Please design the prop that holds up the lid of a benchtop vacuum chamber while someone works under it. We need 120 a year, one per machine.

It swings by hand on a fixed 8 mm shoulder, 23 mm above the deck. From that pivot, the lid's hinge axis lies 174 mm to the rear and 1 mm lower. The lid carries a 12 mm pin on its side, 137 mm from the hinge and level with it when shut. The lid opens to 38°; the prop must then swing in under the pin, and the lid sinks to about 34° and rests on it. Once loaded, it must not be knocked out.

The load along it is about 550 N, if the lid's cylinders pull at 8 bar. It works in a gap 12.5 mm wide between its mounting face and the lid's side. When not in use it lies on the deck, where electrolyte is spilt.

The prop is a flat link with an eye at one end and an open fork at the other. All of that is outline, so it is laser cut from 4 mm stainless 304, then tumbled and passivated, because it is handled and lies among spills.

The fork's seat is centred 97 mm from the eye, which puts the lid at 34°. Its slot is 12.4 mm wide for the 12 mm pin. The horns differ. The short one reaches 99.6 mm from the pivot, and the open lid's pin begins at 100.3, so it passes underneath. The long one reaches 15 mm beyond the seat's centre and stops against the pin. When the lid sinks, the short horn stands 2 mm past the pin's middle and traps it.

The link is at least 18 mm wide between eye and fork. It would buckle at π² × 193,000 × 96 / 97² = 19 kN, far above 550 N. The eye is bored 8.2 mm to turn freely.

The part in FreeCAD (millimetres):

```python
"""Lid stay. Holds the lid up for work under it. Its short horn passes under the open lid's pin; once the lid has sunk into the fork, it can't be knocked away."""

import FreeCAD as App
import Part
from FreeCAD import Vector

END_PLAY = 0.2
STAY_L, STAY_T, STAY_R, STAY_W, STAY_SLOT, STAY_HORNS, STAY_TIP = 97, 4, 9, 24, 12.4, (2, 15), 1.5
STAY_SHOULDER = 8

short, long = (STAY_L + horn for horn in STAY_HORNS)
lower = Part.makePolygon([
    Vector(0, -STAY_R, 0),
    Vector(STAY_L - STAY_SLOT, -STAY_W / 2, 0),
    Vector(long, -STAY_W / 2, 0),
    Vector(long, -STAY_SLOT / 2, 0),
    Vector(STAY_L, -STAY_SLOT / 2, 0),
])
slot_end = Part.Arc(
    Vector(STAY_L, -STAY_SLOT / 2, 0),
    Vector(STAY_L - STAY_SLOT / 2, 0, 0),
    Vector(STAY_L, STAY_SLOT / 2, 0),
).toShape()
upper = Part.makePolygon([
    Vector(STAY_L, STAY_SLOT / 2, 0),
    Vector(short, STAY_SLOT / 2, 0),
    Vector(short, STAY_W / 2, 0),
    Vector(STAY_L - STAY_SLOT, STAY_W / 2, 0),
    Vector(0, STAY_R, 0),
])
round_end = Part.Arc(Vector(0, STAY_R, 0), Vector(-STAY_R, 0, 0), Vector(0, -STAY_R, 0)).toShape()

outline = Part.Wire(lower.Edges + [slot_end] + upper.Edges + [round_end])
stay = Part.Face(outline).extrude(Vector(0, 0, STAY_T))

tips = [e for e in stay.Edges
        if e.CenterOfMass.x > STAY_L + 1 and abs(e.CenterOfMass.z - STAY_T / 2) < 0.01]
stay = stay.makeFillet(STAY_TIP, tips)
stay = stay.cut(Part.makeCylinder((STAY_SHOULDER + END_PLAY) / 2, STAY_T))

result = stay
Part.show(result)
```
